- Cover for the low middle of a pedestal, between two uprights; a box of electrical drives stands above it.
- Datum: x = 0 in the middle, y = 0 on the first upright's wall, z = 0 on the floor.
- The second wall is at y = 695.
- Two supports, with their tops at z 458.5, cover y 178 to 210 and y 430 to 462. They have M5 nuts at x ±120, y 194 and 446, for screws that come down through the box.
- Side panels below: outer faces at x ±160, upper edges at z 436.
- Cables pass up into the box at x ±95, y 320, through 64 mm liners.
- Load: a hand leaning with 200 N anywhere, also near the walls. The box's weight goes through spacers to the supports.
- Visible, wiped clean. 60 a year.

The far end overhangs its support by 232 mm. A 200 N hand there gives 46 N m. A flat 1.52 mm sheet would see about 380 MPa and stay bent. With both long sides turned down it becomes a shallow channel, and the stress falls to some 90 MPa.

Across the deck, flat ends would be too weak. A 200 N hand on the middle of an end gives 200 × 317 / 4 = 16 N m between the sides. A strip of flat sheet some 160 mm wide would carry it at about 260 MPa, where soft sheet steel may yield from 140, and sag by some 13.5 mm. So each end has a lip turned down 20 mm between the sides, which brings this to about 100 MPa and the sag to some 0.3 mm. A slot 1.5 mm wide beside each end of a lip lets it bend free of the sides.

The turned-down sides also close the view. They end at z = 436.6, a 0.6 mm gap above the side panels, and lie flush with them at x ±160. The same gap at each wall makes the deck 693.8 mm long.

Four 6.6 mm holes take the box's M5 screws. They leave play to even out the gaps at the walls. Two 64 mm holes hold the cable liners. With the two end lips, four bends and one laser-cut blank are all it needs. Powder coat suits the wiping, with the screw seats left bare for earth.

CAD program (build123d, mm):

```python
"""Deck. The first upright's wall is at y = 560 here; x and z are as in the brief."""

from build123d import *

SKIN = 1.52
SEAM = 0.6  # gap between two panels
CLEAR = {3: 3.4, 4: 4.5, 5: 5.5, 6: 6.6, 8: 9, 10: 11, 12: 13.5, 16: 17.5, 20: 22}  # ISO 273 clearance holes
HALF = 160
SPLIT_Z = 436
NOTCH_NEAR = 560
NOTCH_FAR = 1255
DECK_Z = 460
LIP = 20  # each end is turned down this far, to carry a hand between the sides
BOX_Y = 880
DECK_FRAME_Y, DECK_FLANGE = 142, 32  # each side of the box's middle
BOX_SCREWS = [(s * 120, BOX_Y + t * (DECK_FRAME_Y - DECK_FLANGE / 2)) for s in (-1, 1) for t in (-1, 1)]
CABLE_HOLE, CABLE_HOLES = 64, [(s * 95, BOX_Y) for s in (-1, 1)]
UP = (0, 0, 1)
FRONT = (0, -1, 0)
UNDER = (Align.CENTER, Align.CENTER, Align.MAX)


def row(way, points):
    """Places whose z points that way."""
    return [Plane(origin=p, z_dir=way).location for p in points]


def level(z, points, way=UP):
    return row(way, [(x, y, z) for x, y in points])


def holes(places, d, depth):
    with Locations(*places):
        Cylinder(d / 2, depth, align=UNDER, mode=Mode.SUBTRACT)


def front(y):
    """A sketch plane with x and z; it extrudes toward -y."""
    return Plane.XZ.offset(-y)


def folded(plane, points, t):
    """The section of bent sheet that lies to the left of a path; the inside radius is one thickness."""
    path = [Vector(*p) for p in points]
    normals = [Vector(-(b - a).Y, (b - a).X).normalized() * t for a, b in zip(path, path[1:])]
    mitres = [(m + n) / (1 + m.dot(n) / t**2) for m, n in zip(normals, normals[1:])]
    other = [p + by for p, by in zip(path, [normals[0], *mitres, normals[-1]])]
    with BuildSketch(plane) as s:
        with BuildLine():
            Polyline(*path, *other[::-1], close=True)
        make_face()
        for p, q, m, n in zip(path[1:], other[1:], normals, normals[1:]):
            for corner, radius in zip((p, q) if m.cross(n).Z > 0 else (q, p), (2 * t, t)):
                fillet(s.vertices().sort_by_distance(corner)[0], radius)
    return s.sketch


low = SPLIT_Z + SEAM
with BuildPart() as p:
    extrude(folded(front(NOTCH_FAR - SEAM), [(HALF, low), (HALF, DECK_Z), (-HALF, DECK_Z), (-HALF, low)], SKIN), NOTCH_FAR - NOTCH_NEAR - 2 * SEAM, dir=FRONT)
    for y, s in ((NOTCH_NEAR + SEAM, 1), (NOTCH_FAR - SEAM, -1)):
        with Locations((0, y, DECK_Z)):
            Box(2 * (HALF - 3 * SKIN), 6 * SKIN, 6 * SKIN, mode=Mode.SUBTRACT)  # room for the lip's bend, and a relief slot beside each end of it
        extrude(folded(Plane.YZ, [(y + s * 5 * SKIN, DECK_Z), (y, DECK_Z), (y, DECK_Z - LIP)][::s], SKIN), HALF - 4 * SKIN, both=True)
    holes(level(DECK_Z, BOX_SCREWS), CLEAR[6], SKIN)
    holes(level(DECK_Z, CABLE_HOLES), CABLE_HOLE, SKIN)

result = p.part
```
